- A removable block that closes a recess in the foam over a mixer's tubes, so that short tubes press on a flat face. It is taken out for taller ones.
- The recess opens downward: 131.5 x 241.5 mm, 25 mm deep, corner radii 4.5 mm.
- Nothing below holds the block while the foam is lifted off the tubes, so it must not drop out.
- Datum: the recess's centre. Tube rims, 12.4 mm across at most, press on it at x = 0, ±24.5 and ±49, in rows 25.5 mm apart starting at y = 0. They may shift by 2 mm.
- Pulled out with bare fingers, and wiped or replaced when soiled.
- 600 a year are fitted, and 600 more are packed loose for a like recess.

The filler has to stay up by itself, so it is cut from foam slightly larger than its recess: 132 x 242 mm, a squeeze of 0.25 mm on each side. It is 25 mm thick, flush with the foam around it. The corners are left square, because soft foam gives way in the 4.5 mm radii.

A flush block offers nothing to grip, so each long edge has a half-round finger notch, 20 mm across. Both lie at y = 12.75, midway between two rows of tubes. From there to the nearest tube's rim are 21.2 - 10 - 6.2 = 5 mm of foam, so a rim that shifts 2 mm still presses on a full face.

Routing from sheet suits a plain block with two notches and needs no tool of its own.

The model, in build123d:

```python
"""Foam filler. Fills the upper recess, for short tubes. A second one, for the lower recess when the rack is out, is packed loose"""

from build123d import *

UP = (Align.CENTER, Align.CENTER, Align.MIN)
FOAM_T = 25
RACK_W = 132
RACK_L = 242
ROW_PITCH = 25.5
FINGER_D, FINGER_Y = 20, ROW_PITCH / 2  # notches in the filler, between two rows of tubes

with BuildPart() as filler:
    Box(RACK_W, RACK_L, FOAM_T, align=UP)
    with Locations((-RACK_W / 2, FINGER_Y), (RACK_W / 2, FINGER_Y)):
        Hole(FINGER_D / 2)

result = filler.part
```
